A beam being welded lies on two floor-standing supports. This part is the upright, two to each support. All heights are from the floor. It stands on a base plate 260 × 130 mm and 10 mm thick, whose long side runs along the welding line; the plate's M16 anchors sit 100 mm either side of the upright's centre and need room for washer and spanner. On top it carries a crossbar 100 mm wide and 100 mm high, whose bearing face is at 830 mm. The upright's centre is 50 mm from the crossbar's end. At worst one upright takes the whole weight of a 1 t beam, and a 2 kN knock along the line at 830 mm from a beam on the crane. Spatter and grinding dust fall on it. We need 160 a year.

The knock decides the section, not the weight. With 2 kN acting 820 mm above the base plate, the foot of the leg sees 1.64 kN m. Square tube of 100 × 100 × 5 in S235 has about 54 cm³, so that is 30 N/mm², and the 10 kN of weight adds about 5. The leg's own bending moves the bearing face 0.6 mm. A 50 × 50 × 4 tube would also survive, but would sway about 7 mm and shift the beam.

At 100 mm the leg is as wide as the crossbar and ends flush with it. Its faces are 50 mm from the anchors' centres, which leaves room for a washer and a spanner.

The length is what remains between plate and crossbar: 730 − 10 = 720 mm. Both ends are sawn square, and there are no holes. The leg is welded at both ends and then painted with the support.

The part in CadQuery (millimetres):

```python
"""Trestle leg, upright. Its lower end is at z = 0, on the base plate, 10 mm above the floor."""

import cadquery as cq

TRESTLE_H = 830
TRESTLE_TUBE = (100, 100, 5)
TRESTLE_FOOT = (260, 130, 10)


def tube(size, length):
    """A length of hollow section, with corners of twice the wall."""
    w, h, wall = size
    outer = cq.Workplane("XY").rect(w, h).extrude(length).edges("|Z").fillet(2 * wall)
    inner = (
        cq.Workplane("XY")
        .rect(w - 2 * wall, h - 2 * wall)
        .extrude(length)
        .edges("|Z")
        .fillet(wall)
    )
    return outer.cut(inner)


leg = tube(TRESTLE_TUBE, TRESTLE_H - TRESTLE_TUBE[1] - TRESTLE_FOOT[2])

result = leg
```
